Mechanics work under the raised header and reel of a combine. A loose safety stop, laid over the bare ram rod, must keep each from sinking if a hose or valve fails.

Requirements:
- One design for both rams. Header ram: rod 30 mm, barrel 62 mm, 252 mm of rod bare between barrel and eye when fully raised. Reel ram: rod 20 mm, barrel 44 mm, 316 mm bare.
- The rod's eye is a cylinder 40 mm in diameter, across the rod, 59 mm long at the header and 30 mm at the reel.
- With header and reel fully raised, the header ram lies 22° from level and the reel ram stands 18° from upright.
- Load along the rod: 13 kN at the header, less at the reel.
- Fitted and removed by hand, without tools, from the side of the rod.
- When not in use it is carried on a flat sheet wall that has one M6 thread, under a hand knob.
- Easily seen; outdoors all year.
- 200 a year.

A channel open on one side can be laid over a rod without taking anything apart. It is laser-cut and folded from 3 mm S355 and powder-coated yellow.

The inside is 34 mm wide, so it passes the 30 mm rod with 2 mm a side. The 28 mm legs reach well past the rod's middle and keep it from rolling off. On the reel ram, which stands almost upright, that is not enough: with the side open, a knock could throw the stop off. So a 25 mm polyester webbing strap with a hand buckle, 300 mm long, is drawn round stop and rod. It is sewn on through a slot in one leg, deburred before coating, so that it can't get lost. The slot begins only 2 mm from the bend, so folding pulls it a little out of shape; at 4 mm high it has room to spare for the webbing. The webbing is at most 1.5 mm thick; inside that leg it leaves the 30 mm rod 2.5 mm of its 4 mm play.

The length is 235 mm. On the header ram that leaves 17 mm to slip it in, and the header sinks only that far on the rod. On the reel ram, where a collar takes up another 15 mm, it leaves 66 mm, so the reel drops noticeably before it is caught. That is the price of one part for both.

The collar is there because the stop can't bear on the reel ram's eye itself. That eye is 30 mm long and fits between the legs, which are 34 mm apart; the web would meet the round of the eye 10 mm off its middle and be pushed off the rod. The reel's designer is therefore asked for a steel clamping collar on each reel ram's rod, 20 mm bore, 40 mm outside and 15 mm wide, left on against the eye as a flat seat. It must be in two halves, since a ring with one slit doesn't pass the eye. At 40 mm it can't slip between the legs, and with the reel fully lowered 55 mm of rod stay bare, so it never reaches the barrel. Without the collar the stop must not be used on the reel.

At the 6.6 mm hole for the carrying knob, in the middle of the web, about 240 mm² remain: 13 kN gives 54 MPa if evenly spread. It is not: the header's eye presses on the two legs, about 8 mm off the section's centre, and with the bending their edges reach about 155 MPa beside the strap's slot, still less than half the yield of 355 MPa. The round eye bears on the end over a short line only, so a load test has to follow.

The model, in CadQuery, without the strap and the collar, which are bought:

```python
"""Ram stop."""

import cadquery as cq

CLEARANCE = {3: 3.4, 4: 4.5, 5: 5.5, 6: 6.6, 8: 9, 10: 11, 12: 13.5, 16: 17.5, 20: 22}
STOUT = 3
RAM_STOP, RAM_STOP_SCREW = (235, 40, 28), 6
STRAP_SLOT = ((46, 73), (8, 12))  # along and up one leg; it holds the 25 mm strap that closes the open side


def bend_radius(t):
    return t if t < 5 else 1.5 * t


def make_ram_stop(length, width, height):
    r = bend_radius(STOUT)
    inside = (
        cq.Workplane("XY", origin=(0, 0, STOUT))
        .box(length, width - 2 * STOUT, height, centered=(True, True, False))
        .edges("|X and <Z")
        .fillet(r)
    )
    (x0, x1), (z0, z1) = STRAP_SLOT
    slot = (
        cq.Workplane("XY", origin=((x0 + x1) / 2, width / 2, (z0 + z1) / 2))
        .box(x1 - x0, 10, z1 - z0)
        .edges("|Y")
        .fillet(1.5)
    )
    return (
        cq.Workplane("XY")
        .box(length, width, height, centered=(True, True, False))
        .edges("|X and <Z")
        .fillet(r + STOUT)
        .cut(inside)
        .faces("<Z")
        .workplane(origin=(0, 0, 0))
        .hole(CLEARANCE[RAM_STOP_SCREW])
        .cut(slot)
    )


result = make_ram_stop(*RAM_STOP)
```
